In a sealed linear actuator this part joins the gear motor to the lead screw. Datum: the motor's mounting wall; distances run toward the screw.

- The motor's shaft is 4 mm with a flat 1.5 from its axis, and ends at 6.5.
- Two M2 cap heads, 3.8 across and 2 high, stand on the wall on a radius of 7.5.
- The screw's plain end is 5.98 across and reaches from 16 back to 8. A 2 mm cross pin holds it at 12.
- A 608 bearing's inner ring, 12.5 across, has its face at 16. When the actuator pulls, the coupler must bear on that ring.

Torque is 0.5 N m, pull at most 690 N. It runs dry at up to 200 rpm. We build 200 actuators a year.

The motor's screw heads decide the outside: they leave a circle of 11.2 mm, so the coupler is 10.5 mm across. It starts 0.5 mm off the wall and ends at 16, flat against the bearing's inner ring, which takes the pull.

I turn it from 316 stainless. One end has a 6 mm bore, 9 mm deep, for the screw. The other has a D-shaped bore, 4.04 mm with its flat at 1.53 mm, which grips 6 mm of the motor's shaft. This bore opens into the larger one, so a broach can pass right through.

The pin carries pull and torque in two sections. Each takes 345 N along the axis and 500 / 6 = 83 N across it, together 355 N on 3.14 mm², or 113 MPa. That calls for a cold-drawn pin. The wall round it is 2.25 mm.

CAD program (CadQuery, mm):

```python
"""Screw coupler; z runs toward the screw, and the face of the motor's mounting wall, from which the brief measures, is z = 82."""

import math
import cadquery as cq

RAM_MOTOR_FACE = 78
RAM_BEARING = 98
RAM_PIN_Z = 94


def d_bore():
    """Fits the gear motor's 4 mm shaft with its flat."""
    r, flat = 2.02, -1.53
    y = math.sqrt(r**2 - flat**2)
    return (
        cq.Workplane("XY")
        .moveTo(flat, -y)
        .threePointArc((r, 0), (flat, y))
        .close()
        .extrude(RAM_BEARING)
    )


# Takes the motor's flatted shaft at one end and is pinned to the screw at the other
coupler = (
    cq.Workplane("XY", origin=(0, 0, RAM_MOTOR_FACE + 4.5))
    .circle(5.25)
    .extrude(RAM_BEARING - RAM_MOTOR_FACE - 4.5)
    .faces(">Z")
    .workplane()
    .hole(6, 9)
    .cut(d_bore())
)

pin = cq.Workplane("XZ", origin=(0, 0, RAM_PIN_Z)).circle(2 / 2).extrude(6, both=True)

result = coupler.cut(pin)
```
